An electric enclosure of about 25 kg stands in the side of a chemical cabinet, above a second enclosure. Design the shelf under it, for 20 cabinets a year.

Datum: x from the cabinet's left side, y from its front.
- PP walls at x = 953 and x = 1285 can carry it. A PP post touches its front edge from x = 953 to 1033.
- The enclosure's floor covers y = 510 to 870. In front of y = 510 a cable chase must stay open.
- Fourteen M12 cable glands stick out 4 mm under the enclosure's floor, in a row at x = 1040 from y = 540 to 840. Half of their leads go down to the lower enclosure, the others into the chase.
- Up to 30 mm of height are free.
- Dry air, 15 to 35 °C.

Both side walls and the post are PP, so a PP shelf can be welded to all three and needs no brackets. It is routed from 15 mm flame-retardant sheet, 332 x 360 mm: the full room between the walls, and as deep as the enclosure, so that the chase in front stays open.

One slot, 320 x 50 mm, passes the whole row of glands. Fourteen single holes would each have to line up with the enclosure. The round ends of the slot still clear the outer glands by about 4 mm.

The slot nearly parts the shelf in two, leaving 20 mm at each end, so I check the larger part as a cantilever from the right wall. With all 250 N at the slot's edge, 220 mm out, the sheet sees 250 x 220 / 13,500 mm³ = 4 MPa.

CAD program (FreeCAD, mm):

```python
"""Box shelf."""

import FreeCAD as App
import Part
from FreeCAD import Vector


def mid(pair):
    return (pair[0] + pair[1]) / 2


def span(pair):
    return pair[1] - pair[0]


WIDTH = 1300
WALL = 15
INNER_X = (WALL, WIDTH - WALL)
DRY_WALL_X = (938, 953)
DRY_X = (DRY_WALL_X[1], INNER_X[1])
BOX_Y = (510, 870)
GLAND_X = 1040


def slot(length, width, x, y, height):
    """A slot along Y, centred on (x, y), extruded up from z = 0."""
    r = width / 2
    low = y - length / 2 + r
    high = y + length / 2 - r
    a = Vector(x - r, low, 0)
    b = Vector(x + r, low, 0)
    c = Vector(x + r, high, 0)
    d = Vector(x - r, high, 0)
    outline = Part.Wire([
        Part.Arc(a, Vector(x, low - r, 0), b).toShape(),
        Part.LineSegment(b, c).toShape(),
        Part.Arc(c, Vector(x, high + r, 0), d).toShape(),
        Part.LineSegment(d, a).toShape(),
    ])
    return Part.Face(outline).extrude(Vector(0, 0, height))


shelf = Part.makeBox(span(DRY_X), span(BOX_Y), WALL, Vector(DRY_X[0], BOX_Y[0], 0))
result = shelf.cut(slot(320, 50, GLAND_X, mid(BOX_Y), WALL))
Part.show(result)
```
